- Turns a small solenoid's movement into thrust on an air valve's spool; 3,000 a year.
- Datum: spool axis on the valve block's end face, x towards the actuator, y up, z outward. The face spans x -13 to 14 and y -22 to 18, with M3 threads at (9, 13) and (-8, -17).
- A 17.8 mm piston with an O-ring pushes the spool 7 mm towards z 0. The spool's end rests at z 12.5.
- Air at 6 to 8 bar arrives at (0, -12.5), sealed by an O-ring recessed in the valve block's face. A 4 mm hole in that face at (7, 6) vents the piston's back.
- The solenoid operator screws in on the axis, M12 x 0.75, shoulder at z 25. Its 7 mm plunger shuts a 1.2 mm orifice at z 18.7. Lifted 0.6 mm, it feeds the piston; shut, it vents it.
- A 4.95 mm round hand cam enters from above and must lift the plunger equally. A 2 mm pin along z at (2.5, 14.5) retains it.
- 0 to 60 °C, hosed down.

Piston, plunger seat and hand cam share 25 mm of depth, so every passage is a straight drilling from an outer face. The block is milled from 6061-T6 bar of the joint's 27 x 40 mm section, which leaves only ends and holes to cut.

- **Cylinder:** 18 mm bore gives 254.5 mm² x 0.6 MPa = 153 N at 6 bar. Its floor at z 12.5 stops the spool.
- **Feed:** a 2.5 mm riser at z 15 passes between the cylinder and the plunger's chamber, leaving walls of 1.25 and 1.75 mm. Its open end is tapped M3 for a plug.
- **Seat:** the orifice stands on a 2.4 mm nozzle, so the plunger seals on a narrow ring. A 1.5 mm hole beside it leads to the cylinder.
- **Hand cam's bore:** 5 mm, centred at z 16.85. Pressed against the far wall at z 14.35, the 4.95 mm cam reaches z 19.3, which is 0.6 mm above the seat. The bore stops 1.4 mm short of the riser and 1.3 mm short of the orifice; breaking through would bypass the plunger. Its end must therefore be milled flat: a 118° drill point would run on 1.5 mm, into the orifice. The riser's depth counts to its drill's tip.

The model, in build123d:

```python
"""Pilot block."""

from math import radians, tan
from build123d import *

CUT = Mode.SUBTRACT
UNDER = (Align.CENTER, Align.CENTER, Align.MAX)
G14, G18 = 13.16, 9.73  # pipe threads G1/4 and G1/8
PITCH = {3: 0.5, 4: 0.7, 5: 0.8, 6: 1, 8: 1.25, 12: 0.75, 20: 1.5, G14: 1.337, G18: 0.907}
CORE = {d: round((d - p) * 20) / 20 for d, p in PITCH.items()}  # tap drills
LEAD_IN = 30
SEAL_LEAD = 1
BLOCK_T = 27
BLOCK_H = 40
PILOT_L = 25
SPOOL_Y = -14
SPOOL_Z = 2
END_SCREWS = [(9, 13), (-8, -17)]
BLOCK_MIDDLE = (-BLOCK_T / 2 - SPOOL_Y, -SPOOL_Z)
FEED = (0, -12.5)
FEED_D = 2.5
PILOT_BORE = 18
PILOT_DEPTH = 12.5
PILOT_END = Plane.XY.offset(PILOT_L)
CHAMBER, NOZZLE, ORIFICE, TRANSFER, PILOT_HEADS = 7, (2.4, 0.7), 1.2, ((4, 0), 1.5), (6, 6.5)
SEAT_AT, RISER_AT, OPERATOR_THREAD, TUBE_SEAL, LIFT = PILOT_L - CHAMBER + NOZZLE[1], 15, 5.2, (14.6, 0.8), 0.6
RISER = Plane((0, -BLOCK_H / 2 - SPOOL_Z, RISER_AT), (1, 0, 0), (0, -1, 0))
OVERRIDE_BORE = 5
OVERRIDE_D = 4.95
OVERRIDE_L = 15.8
KEEPER, KEEPER_X, KEEPER_DOWN = (2, 12), 2.5, 3.5  # a cross pin keeps the override in and ends its turn both ways
OVERRIDE = Plane((0, BLOCK_H / 2 - SPOOL_Z, SEAT_AT + LIFT + OVERRIDE_BORE / 2 - OVERRIDE_D), (1, 0, 0), (0, 1, 0))
KEEPER_AT = (KEEPER_X, OVERRIDE.origin.Y - KEEPER_DOWN)


def holes(plane, places, d, depth):
    with Locations(plane), Locations(*places):
        Cylinder(d / 2, depth, align=UNDER, mode=CUT)


def drill_depth(d, thread):
    return round(thread + 1.5 * PITCH[d] + 0.05, 1)


def tapped(plane, places, d, thread):
    holes(plane, places, d, thread)
    holes(plane, places, CORE[d], drill_depth(d, thread))


def lead_in(plane, d, length):
    """Eases an O-ring into the mouth of its bore."""
    with Locations(plane):
        Cone(d / 2, d / 2 + length * tan(radians(LEAD_IN)), length, align=UNDER, mode=CUT)


def block_section():
    with BuildSketch() as sketch, Locations(BLOCK_MIDDLE):
        RectangleRounded(BLOCK_T, BLOCK_H, 1)
    return sketch.face()


with BuildPart() as part:
    extrude(block_section(), PILOT_L)
    holes(Plane.XY.offset(PILOT_DEPTH), [(0, 0)], PILOT_BORE, PILOT_DEPTH)
    lead_in(Plane.YX, PILOT_BORE, SEAL_LEAD / 2)
    holes(Plane.XY.offset(RISER_AT), [FEED], FEED_D, RISER_AT)
    holes(PILOT_END, [(0, 0)], 12, OPERATOR_THREAD)
    holes(PILOT_END, [(0, 0)], *TUBE_SEAL)
    holes(PILOT_END, [(0, 0)], CORE[12], CHAMBER)
    with Locations((0, 0, SEAT_AT)):
        Cylinder(NOZZLE[0] / 2, NOZZLE[1], align=UNDER)
    holes(PILOT_END, [(0, 0)], ORIFICE, PILOT_L - RISER_AT)
    holes(PILOT_END, [TRANSFER[0]], TRANSFER[1], PILOT_L - PILOT_DEPTH)
    holes(RISER, [(0, 0)], FEED_D, BLOCK_H / 2 + SPOOL_Z + 0.5)
    tapped(RISER, [(0, 0)], 3, 4)
    holes(OVERRIDE, [(0, 0)], OVERRIDE_BORE, OVERRIDE_L + 0.3)
    lead_in(OVERRIDE, OVERRIDE_BORE, SEAL_LEAD / 2)
    holes(PILOT_END, [KEEPER_AT], KEEPER[0], KEEPER[1] + 0.5)
    holes(PILOT_END, END_SCREWS, 3.4, PILOT_L)
    holes(PILOT_END, END_SCREWS, *PILOT_HEADS)

result = part.part
```
